Please design the abutment for the track-tensioning screw of a tracked robot. An M16 × 100 screw pushes on a spring plunger, which pushes the front idler forward. Your part holds that screw and passes its thrust to the side frame.

Take the screw's axis as datum. It runs horizontally, parallel to the frame, 61 mm out from the frame's outer face. The frame is 8 mm steel plate, and its top edge lies 32 mm above the axis. The screw must turn for adjustment, run back 60 mm when a track is fitted, and take a locknut on the side away from the plunger.

Worst thrust is 3.2 kN along the screw, when the robot reverses at peak torque with the spring solid. Mud, water and grit get everywhere here. We need 120 a year.

The thrust acts 61 mm from the frame, so this is a short cantilever loaded square to its face. I cut it by laser from 15 mm S355 plate, which welds straight to the frame, and tap it M16.

Its foot is 56 mm wide, which keeps it 4 mm below the frame's top edge. Bending is worst there: 3,240 N × 61 mm / (56 × 15² / 6) = 94 MPa, about a quarter of yield. The moment falls towards the screw, so the plate tapers to 34 mm at its tip, and the two outer corners are rounded by 12 mm.

The 15 mm thickness also gives the screw seven and a half turns of thread without a separate nut. Both faces stay flat, so the locknut seats squarely. Paint covers the rest once the part is on the frame, but it must stay out of the thread, which is plugged for painting. The screw then goes in with water-resistant grease, and its exposed thread is brushed clean and greased again before it is run back; otherwise rust and grit would jam it.

The part in build123d (millimetres):

```python
"""Tension lug."""

from build123d import *

FRAME_X = 247
RECOIL_OD = 36
TENSION_X = 308
LUG_T = 15


def round_trip(points):
    return list(zip(points, points[1:] + points[:1]))


def outline(points):
    """A polygon in the open sketch, whichever way round its corners are listed."""
    area = sum(a[0] * b[1] - a[1] * b[0] for a, b in round_trip(points))
    Polygon(*(points if area > 0 else points[::-1]), align=None)


def drilled(d, depth):
    """A plain hole down from each open location."""
    with Locations((0, 0, 0.6 - depth / 2 - 0.3)):
        Cylinder(d / 2, depth + 0.6, mode=Mode.SUBTRACT)


seat = FRAME_X
base = 56
d = 16

reach, half = TENSION_X - seat, RECOIL_OD / 2 - 1
with BuildPart() as part:
    with BuildSketch() as plate:
        outline([(-reach, -base / 2), (half + 1, -half), (half + 1, half), (-reach, base / 2)])
        fillet(plate.vertices().group_by(Axis.X)[-1], 12)
    extrude(amount=LUG_T)
    with Locations((0, 0, LUG_T)):
        drilled(d, LUG_T)

result = part.part
```
